Dust and chips must stay out of the greased pocket at the centre of a three-jaw gripper, which needs 400 covers a year. The cover lies on three plates with level tops, separated by 10.3 mm gaps at 0°, 120° and 240°, and is held by M3 flanged screws 9.5 mm from the axis at 60°, 180° and 300°. In each gap a jaw slides 6.1 mm outward just below the plates' tops: its nose moves from 4.3 to 10.4 mm from the axis, its raised finger pad starts at 11.5 mm when closed, and between the screws, fingers may reach inward 1.5 mm above the plates. Farther out, at the screws' three angles, a 7 mm socket for an add-on star opens in each plate's top, 18 mm from the axis, and must stay clear.

The cover carries no load and needs only an outline and three holes, so it is laser-cut from 1 mm stainless 304 and tumbled to take off the burrs. No tool has to be paid for at 400 a year, and the bare metal needs no coating.

The outline is a 28 mm disc with three flats, 11 mm from the axis, one across each jaw. That distance sits between two limits: the open jaw's nose at 10.4 mm stays 0.6 mm underneath, so the pocket remains covered, and the closed jaw's pad at 11.5 mm stops 0.5 mm short of the edge.

At 1 mm thick, the sheet passes 0.5 mm below an overhanging finger. The 3.4 mm holes give the M3 screws room to settle the cover between the pads.

The sockets set the disc's diameter: their edges come within 14.5 mm of the axis. A 29 mm disc would end just there, and the 0.2 mm of play around the screws would let it lap over one. At 28 mm there is a gap of 0.5 mm, or 0.3 mm with the cover pushed to one side.

The model, in CadQuery:

```python
"""Centre cover."""

import math
import cadquery as cq

CLEARANCE = {3: 3.4, 4: 4.5, 5: 5.3}
LOBES = (0, 120, 240)
SCALLOPS = tuple(a + 60 for a in LOBES)
PAD_FROM = 11.5
COVER_D, COVER_T, COVER_FLAT = 28, 1, PAD_FROM - 0.5  # the disc stays clear of the star's sockets
COVER_M, COVER_SCREW_AT = 3, 9.5


def turned(angle, along, across=0):
    """x, y of a place that is given along and across the direction angle."""
    c, s = math.cos(math.radians(angle)), math.sin(math.radians(angle))
    return along * c - across * s, along * s + across * c


COVER_HOLES = [turned(a, COVER_SCREW_AT) for a in SCALLOPS]

cover = (
    cq.Workplane("XY")
    .circle(COVER_D / 2)
    .extrude(COVER_T)
    .polarArray(COVER_FLAT + COVER_D / 2, 0, 360, 3)
    .rect(COVER_D, COVER_D)
    .cutBlind(COVER_T)
    .pushPoints(COVER_HOLES)
    .circle(CLEARANCE[COVER_M] / 2)
    .cutBlind(COVER_T)
)

result = cover
```
